Design the floor end of a levelling foot for a laser cutting machine. The machine stands on a concrete workshop floor that is dusty and mopped wet.

The foot's stem ends in a pin 20.04 in diameter and 15 long. Above the pin is a flat collar, 40 in diameter. The stem is pressed into your part once and stays there; levelling turns the thread higher up, so the part turns on the floor with it. Measured from the floor, the collar may sit up to 35 high. Around the stem there is room for 150 in diameter.

The machine with a loaded bed weighs 2000 kg. While it is being levelled, assume that four feet carry all of it. Keep the mean pressure on the concrete under 1 MPa. Eight go on each machine, 640 a year.

One foot carries 2000 x 9.81 / 4 = 4.9 kN. The part turns on the floor and takes a round pin, so it is a turned disc, cut from a slice of C45 bar.

It is 110 mm across. Edge radii of 4 mm leave a flat 102 mm wide on the floor: 4.9 kN on 8170 mm² is 0.6 MPa. The radii also let it turn without digging in.

The rim is 14 mm thick. The top slopes up to a hub 28 mm high, whose 48 mm face carries the whole 40 mm collar. The socket is 20 mm wide and 18 mm deep, so the pin grips by 0.04 mm and ends 3 mm above its floor. The load therefore goes through the collar and not through the 10 mm left under the socket.

A 12 µm nickel coat stands up to wet mopping. The socket is masked to keep the press fit.

The model, in build123d:

```python
"""Foot disc."""

from build123d import *

FOOT_D = 110
FOOT_H = 28
FOOT_PIN = 20
FOOT_SOCKET = 18


def outline(points):
    with BuildSketch() as face:
        Polygon(*points, align=None)
    return face.sketch


def turn(profile):
    """A body of revolution about z from (radius, z) points."""
    revolve(Plane.XZ * outline(profile), Axis.Z)


r = FOOT_D / 2
with BuildPart() as part:
    turn([(0, 0), (r, 0), (r, 14), (28, 22), (24, FOOT_H), (FOOT_PIN / 2, FOOT_H), (FOOT_PIN / 2, FOOT_H - FOOT_SOCKET), (0, FOOT_H - FOOT_SOCKET)])
    fillet(part.edges().filter_by(GeomType.CIRCLE).group_by(SortBy.RADIUS)[-1], 4)

result = part.part
```
